Winding leads rise from a motor through a slot in its iron bracket into a terminal box. This piece closes the slot round them. Datum: the bracket's top pad, z up; x = 0 at the stator's face, which shuts the slot's open end.
- Slot: from x = 0 to -55, 34 mm wide, inner corners 8 mm; round its edge a rebate 3 mm wide and 2 mm deep. There is 15 mm of depth.
- Box floor: from z = 2 to 5, with an opening 20 x 32 mm, corners 5 mm, centred at x = -44. A foam gasket with the same opening fills the 2 mm under it, and lies on the pad and on this piece.
- Leads: three of 7.5 mm at x = -47.5, 9.5 mm apart; one of 2 mm at x = -39.
- It goes on from above, over leads without lugs.
- It keeps out coolant mist, and bare iron away from the leads, beside a winding of up to 180 °C.

Heat from the winding rules out common rubbers; silicone stands it and stays soft enough to seal. The bush is pressed in a mould that parts under its flange.

Its body is 0.3 mm larger than the slot on every side, so it seals by its own squeeze, against the stator's face as well. A flange 2 mm thick lies in the rebate and stops the bush from being pushed through.

A solid block would be too stiff to press in. So the body, 14 mm deep, is hollow from below, with a 3.3 mm rim and a 4 mm floor. A collar rises 5 mm through the box's floor and lines the opening's metal edge. Together with the floor it gives each lead a hole 9 mm long. The holes match the leads' diameters, and 2 mm of silicone stays between the thick ones.

CAD program (CadQuery, mm):

```python
"""Lead bush. Fills the rear bracket's slot, shut in by the stator and the box, and holds each lead in a hole of its own; z = 0 is the box's pad."""

import cadquery as cq

LEAD_SLOT, LEAD_SLOT_END, LEAD_SLOT_CORNER = 34, 55, 8  # open toward the stator, so that the bracket slides on past the leads
LEAD_REBATE = (3, 2)  # wide and deep, for the bush's flange
GASKET_GAP = 2
WALL = 3
LEAD_D, LEAD_PITCH, LEAD_Z, PROBE_LEAD_D, PROBE_LEAD_Z = 7.5, 9.5, 47.5, 2, 39
BUSH_COLLAR, BUSH_COLLAR_Z = (20, 32, 5), 44  # length, width and corner radius
BUSH_DEEP, BUSH_RIM, BUSH_FLOOR, BUSH_SQUEEZE = 14, 3, 4, 0.3


def lead_slot(depth, grow=0, past=0):
    """The slot for the winding's leads, from z = 0 down to the depth."""
    end, half, r = -LEAD_SLOT_END - grow, LEAD_SLOT / 2 + grow, LEAD_SLOT_CORNER + grow
    return (
        cq.Workplane("XY")
        .box(past - end, 2 * half, depth, centered=(False, True, False))
        .edges("|Z and <X")
        .fillet(r)
        .translate((end, 0, -depth))
    )


length, width, corner = BUSH_COLLAR
collar = (
    cq.Workplane("XY")
    .box(length, width, GASKET_GAP + WALL, centered=(True, True, False))
    .edges("|Z")
    .fillet(corner)
    .translate((-BUSH_COLLAR_Z, 0, 0))
)

bush = (
    lead_slot(BUSH_DEEP, BUSH_SQUEEZE, BUSH_SQUEEZE)
    .union(lead_slot(LEAD_REBATE[1], LEAD_REBATE[0] - 0.1, BUSH_SQUEEZE))
    .union(collar)
    .cut(lead_slot(BUSH_DEEP, -BUSH_RIM, -BUSH_RIM).translate((0, 0, -BUSH_FLOOR)))
    .faces(">Z")
    .workplane(origin=(-LEAD_Z, 0, 0))
    .rarray(1, LEAD_PITCH, 1, 3)
    .hole(LEAD_D)
    .faces(">Z")
    .workplane(origin=(-PROBE_LEAD_Z, 0, 0))
    .hole(PROBE_LEAD_D)
)

result = bush
```
